- The lower fork of a universal joint, on top of a telescoping column. 20 a year.
- Datum: the joint's centre, z up.
- The bought cross is 135 over its cups. Two cups, 47.6 across, sit here along y, each with a plate held by two M6 screws 58 apart.
- The other fork's ears stand along x, from 48 to 67.6 out and 29 down. They swing 20° about y, and 30° at worst.
- A splined shaft, DIN 5480 34 × 1.5 × 21, comes up to z −43 and must be gripped without play. A plate, 36 × 64, with M6 screws at y ±23, holds it endways.
- A fixed cover, 55 across, rises inside to z −86. The space round it needs a grease port.
- The foot is welded to a seat at z −146 with a 63.2 centring bore.
- Emergency stop: 7.6 kN sideways, 1,500 N·m of twist. The spring pushes up with 9.4 kN.

The body is round below and forked above, so I turn a blank of S355, which welds to the seat, and mill the ears from it. They stand 96 mm apart inside and 135.2 mm outside, which gives the cross 0.2 mm so that it never binds. The cups press into 47.55 mm bores.

Between the ears a bridge 33 mm high grips the shaft in a broached hole with slight interference. If all 21 teeth share 1,500 N·m, their flanks bear about 110 MPa.

The bridge is only 44 mm wide. At 30° the other fork's ears dip to z −59, so beside the bridge I mill down to −64. A full-width floor at −43 would stop them before 20°.

Underneath, a 58 mm bore runs up to −76 and clears the cover by 1.5 mm all round and 10 mm above. A 63 mm spigot centres the foot for welding, and an M6 port lets in the grease.

CAD program (build123d, mm):

```python
"""Sleeve yoke. The cross lies at the origin, the cups along y."""

import math
from build123d import *

JOINT_Z = 686  # the cross's height above the floor, from which SPLINE_Z and SEAT_Z are measured too
SPLINE_D, SPLINE_MODULE, SPLINE_TEETH = 34, 1.5, 21  # DIN 5480, 34 x 1.5 x 21
SPLINE_TOOTH, SPLINE_FLANK = 2.85, 27  # thickness on the pitch circle, and the slope of a flank; the involute is drawn straight
SPLINE_GRIPS = -0.03
SPLINE_Z = (265, 643)
BRIDGE_SCREW = 6
BRIDGE_SCREW_Y = 23
BRIDGE_TAP_L = 11
NIPPLE_THREAD, NIPPLE_TAP_L, NIPPLE_WAY = 6, 8, 5  # DIN 71412 A
SLEEVE_BORE = 58
SEAT_T = 12
SEAT_Z = 528
YOKE_NECK_D, YOKE_BELLY, YOKE_BELLY_Z, YOKE_FLARE_D, YOKE_FLARE_Z = 74, 88, -108, 160, -52  # heights from the cross
YOKE_PILOT, YOKE_PILOT_L = 63, 3
YOKE_NIPPLE = (43.5, -127)  # from the axis, and from the cross
BRIDGE_W, BRIDGE_ROOT, BRIDGE_H = 44, JOINT_Z - SPLINE_Z[1], 33  # the bridge between the ears holds the spline shaft
CUP_SPAN = 135
FORK_PLAY = 0.2
FORK_SPAN, FORK_GAP, FORK_ROOT, FORK_R = CUP_SPAN + FORK_PLAY, 96, 64, 16
EAR_R, EAR_W = 29, 75
CUP_D = 47.6
CUP_SCREWS = 58
LEAD_IN = 0.5
CUT = Mode.SUBTRACT


def polar(radius, angle):
    return radius * math.cos(math.radians(angle)), radius * math.sin(math.radians(angle))


def round_y(d, y0, y1, x=0, z=0, mode=Mode.ADD):
    with Locations(Location((x, (y0 + y1) / 2, z), (90, 0, 0))):
        Cylinder(d / 2, abs(y1 - y0), mode=mode)


def round_z(d, z0, z1, x=0, y=0, mode=Mode.ADD):
    with Locations((x, y, (z0 + z1) / 2)):
        Cylinder(d / 2, abs(z1 - z0), mode=mode)


def outline(points, plane=Plane.XY, radius=0):
    """A sketch of one polygon, with its corners rounded."""
    with BuildSketch(plane) as sketch:
        with BuildLine():
            Polyline(*points, close=True)
        make_face()
        if radius:
            fillet(sketch.vertices(), radius)
    return sketch.sketch


SPLINE_BORE = SPLINE_D - 2 * SPLINE_MODULE
SPLINE_ROOT = SPLINE_BORE - 0.2 * SPLINE_MODULE


def spline_corners(play):
    """The corners of all teeth, from inside the root circle out to the nominal diameter."""
    half = lambda r: (SPLINE_TOOTH + play) / 2 - (r - SPLINE_MODULE * SPLINE_TEETH / 2) * math.tan(math.radians(SPLINE_FLANK))
    low, high = SPLINE_ROOT / 2 - 0.3, SPLINE_D / 2
    tooth = [Vector(low, -half(low)), Vector(high, -half(high)), Vector(high, half(high)), Vector(low, half(low))]
    return [tuple(corner.rotate(Axis.Z, 360 / SPLINE_TEETH * k))[:2] for k in range(SPLINE_TEETH) for corner in tooth]


BRIDGE_HOLES = [(0, -BRIDGE_SCREW_Y), (0, BRIDGE_SCREW_Y)]
YOKE_FOOT = SEAT_Z + SEAT_T - JOINT_Z
YOKE_CEILING = -BRIDGE_ROOT - BRIDGE_H
BRIDGE_DRILL, BRIDGE_DRILL_L = 5, BRIDGE_TAP_L + 3
YOKE_NECK = [(YOKE_NECK_D / 2, YOKE_FOOT), (YOKE_BELLY / 2 - 1.5, (YOKE_FOOT + YOKE_BELLY_Z) / 2), (YOKE_BELLY / 2 + 1, YOKE_BELLY_Z)]  # an arc
YOKE_SHOULDER = [YOKE_NECK[-1], (YOKE_BELLY / 2 + 12, YOKE_BELLY_Z + 28), (YOKE_FLARE_D / 2, YOKE_FLARE_Z)]  # an arc
EAR_LOBE_R = (EAR_W - CUP_SCREWS) / 2


def ear_flank(sign):
    """Where an ear's round end, its straight flank and the lobe round a cup screw meet; sign is the way that the ear points."""
    slope = math.degrees(math.acos((EAR_R - EAR_LOBE_R) / (CUP_SCREWS / 2)))
    (a, b), (c, d) = polar(EAR_R, slope), polar(EAR_LOBE_R, slope)
    return (a, sign * b), (CUP_SCREWS / 2 + c, sign * d), (EAR_W / 2, 0)


def sleeve_yoke_side(plane):
    """The sleeve yoke seen along its cups."""
    top, lobe, side = ear_flank(1)
    belly, foot = (YOKE_BELLY / 2, YOKE_BELLY_Z), (YOKE_BELLY / 2, YOKE_FOOT - YOKE_PILOT_L)
    with BuildSketch(plane) as sketch:
        with BuildLine():
            RadiusArc((0, EAR_R), top, EAR_R)
            Line(top, lobe)
            RadiusArc(lobe, side, EAR_LOBE_R)
            Polyline(side, belly, foot, (0, foot[1]))
            mirror(about=Plane.YZ)
        make_face()
    return sketch.sketch


def fork_gap(plane, root):
    """The room between a yoke's ears, whose root lies at this height from the cross."""
    with BuildSketch(plane) as sketch:
        with Locations((0, root - math.copysign(FORK_SPAN / 2, root))):
            RectangleRounded(FORK_GAP, FORK_SPAN, FORK_R)
    return sketch.sketch


CUP_BORE, CUP_SCREW = CUP_D - 0.05, 6


def cup_lead_in():
    Cone(CUP_BORE / 2, CUP_BORE / 2 + LEAD_IN, LEAD_IN, align=(Align.CENTER, Align.CENTER, Align.MAX), mode=CUT)


def socket_section():
    """The sleeve yoke's pilot, the bore that passes over the fixed cover, and the hole that is broached for the spline."""
    pilot, bore, hole, end = YOKE_PILOT / 2, SLEEVE_BORE / 2, SPLINE_BORE / 2, YOKE_FOOT - YOKE_PILOT_L
    return ([(pilot - 0.5, end), (pilot, end + 0.5), (pilot, YOKE_FOOT), YOKE_NECK[0]],
            [(bore, end), (bore, YOKE_CEILING), (hole + 2, YOKE_CEILING), (hole, YOKE_CEILING + 2), (hole, 1 - BRIDGE_ROOT)])


outside, inside = socket_section()
with BuildPart() as yoke:
    with BuildSketch(Plane.XZ):
        with BuildLine():
            ThreePointArc(*YOKE_NECK)
            ThreePointArc(*YOKE_SHOULDER)
            Polyline(YOKE_SHOULDER[-1], (YOKE_FLARE_D / 2, EAR_R + 1), (inside[-1][0], EAR_R + 1), *inside[-2::-1], *outside)
        make_face()
    revolve(axis=Axis.Z)
    extrude(sleeve_yoke_side(Plane.XZ), amount=FORK_SPAN / 2, both=True, mode=Mode.INTERSECT)
    extrude(fork_gap(Plane.YZ, -BRIDGE_ROOT), amount=YOKE_BELLY, both=True, mode=CUT)
    for side in (-1, 1):  # room for the other yoke's ears in pitch
        extrude(fork_gap(Plane.YZ.offset(side * BRIDGE_W / 2), -FORK_ROOT), amount=side * YOKE_BELLY, mode=CUT)
    extrude(outline(spline_corners(SPLINE_GRIPS), Plane.XY.offset(YOKE_CEILING)), amount=BRIDGE_H, mode=CUT)
    for x, y in BRIDGE_HOLES:
        round_z(BRIDGE_SCREW, -BRIDGE_ROOT - BRIDGE_TAP_L, -BRIDGE_ROOT, x, y, CUT)  # M6
        round_z(BRIDGE_DRILL, -BRIDGE_ROOT - BRIDGE_DRILL_L, -BRIDGE_ROOT, x, y, CUT)
    round_y(NIPPLE_THREAD, -YOKE_BELLY, NIPPLE_TAP_L - YOKE_NIPPLE[0], 0, YOKE_NIPPLE[1], CUT)  # M6
    round_y(NIPPLE_WAY, -YOKE_BELLY, 0, 0, YOKE_NIPPLE[1], CUT)  # grease seals the gap round the fixed cover
    round_y(CUP_BORE, -FORK_SPAN, FORK_SPAN, mode=CUT)
    for x in (-CUP_SCREWS / 2, CUP_SCREWS / 2):
        round_y(CUP_SCREW, -FORK_SPAN, FORK_SPAN, x, mode=CUT)  # M6
    for side in (-1, 1):
        with Locations(Plane((0, side * FORK_SPAN / 2, 0), z_dir=(0, side, 0))):
            cup_lead_in()

result = yoke.part
```
